Four feet carry a 500 g bench centrifuge, so 80,000 are needed a year. Each is held in a 5.0 mm hole in a 2 mm plastic base plate and keeps the plate's underside 4 mm above the bench, so that drains and vents there stay open; a 7.8 mm screw opening centred 10.4 mm from the hole must stay uncovered, and the space inside is free up to 9 mm above the underside. The rotor's imbalance pulls sideways with 1.3 N, turning at 5,000 rpm, which mustn't make the unit walk and should reach the bench as little as possible, while a hand fitting a rotor presses down with up to 30 N, at 4 to 40 °C and with wipes of mild detergent.

The foot has to grip the bench, stay soft sideways and hold in a plain hole. Moulded nitrile rubber can do all three in one piece. With a friction of 0.5 the four feet hold 0.5 x 4.9 = 2.5 N, against 1.3 N of imbalance.

The pad is 4 mm high and 12 mm across at the plate, which leaves 0.5 mm to the screw opening. A hollow 8.6 mm wide and 2.7 mm deep turns its lower part into a ring. The ring shears more easily than a solid pad and so passes on less shaking. It still carries a hand's push: (30 + 4.9) / 4 = 8.7 N on about 22 mm² is 0.4 MPa.

A 5 mm neck, 2 mm long, fills the hole. The barb above it is 6.4 mm wide, so it can't drop out, and tapers to 3.6 mm to start easily. The rubber lets the barb strip from an undivided mould.

CAD program (CadQuery, mm):

```python
"""Foot."""

import cadquery as cq

WALL = 2
RIB = 1.3
FOOT_H = 4
FOOT_D = 12
FOOT_NECK = 5

# hollow, so that it is soft sideways; its barb is pushed through the base
foot = (
    cq.Workplane("XZ")
    .polyline([
        (0, -RIB),
        (FOOT_D / 2 - 1.7, -RIB),
        (FOOT_D / 2 - 1.7, -FOOT_H),
        (FOOT_D / 2 - 0.5, -FOOT_H),
        (FOOT_D / 2, 0),
        (FOOT_NECK / 2, 0),
        (FOOT_NECK / 2, WALL),
        (FOOT_NECK / 2 + 0.7, WALL),
        (FOOT_NECK / 2 + 0.7, WALL + 0.6),
        (FOOT_NECK / 2 - 0.7, WALL + 3),
        (0, WALL + 3),
    ])
    .close()
    .revolve(360, (0, 0, 0), (0, 1, 0))
)

# roof of the hollow
foot = foot.edges("%CIRCLE").filter(lambda e: abs(e.Center().z + RIB) < 0.01).fillet(0.5)

# outer rim
foot = (
    foot.edges("%CIRCLE")
    .filter(lambda e: abs(e.Center().z + FOOT_H) < 0.01 and e.radius() > FOOT_D / 2 - 1)
    .fillet(0.5)
)

result = foot
```
